Inside a sealed robot joint, six power transistors on the drive board heat up. This part leads their heat to the aluminium lid.

- The transistors stand in two columns of three and cover 13.8 × 19 mm. Their tops are level.
- The lid's flat inner face is 21.4 mm above those tops.
- Heat to carry: 5 W, with no more than 20 K between transistors and lid.
- The transistors are live and must stay insulated from the metal. Insulating gap pads of 6 W/mK are available, 2 mm thick and 1.6 mm when squeezed.
- The lid comes off for service, and its height varies by a few tenths.
- 200 a year.

A pad at each end insulates the transistors and takes up the lid's tolerance. Two squeezed pads use 3.2 mm of the 21.4 mm gap, so the metal between them is 18.2 mm high.

A plain block is enough, because the heat only has to cross it. At 15 × 20 mm it overlaps the transistors by about half a millimetre all round.

In 6061 the block itself costs 5 × 0.0182 / (167 × 0.0003) = 1.8 K. The upper pad adds 4.4 K. The lower one touches only the transistors' 180 mm² and adds 7.4 K. The total is about 14 K, within the 20 K allowed, so copper would gain next to nothing.

The block is sawn from flat bar. It has no holes: the pads are self-adhesive, and the lid clamps the stack.

CAD program (CadQuery, mm):

```python
"""Shoulder heat sink."""

import cadquery as cq

LID_CROWN = 2
STANDOFF = 20
BOARD_T = 1.6
FET = (6, 5, 1)
SINK = (15, 20)
GAP_PAD_SEAT = 1.6

# Heights are from the seam at its output, toward its lid.
length = 176
bearing_top = 28
cup = 38
front = 12
stack = 30
coil = 6
shield_t = 8

gear_top = bearing_top + cup
floor = gear_top + front
stack_z = floor + 1 + coil
shield_z = stack_z + stack + coil + 1
deck = shield_z + shield_t
board_z = deck + STANDOFF
sink_z = board_z + BOARD_T + FET[2] + GAP_PAD_SEAT
sink_h = length - LID_CROWN - GAP_PAD_SEAT - sink_z

result = cq.Workplane("XY").box(*SINK, sink_h, centered=(True, True, False))
```
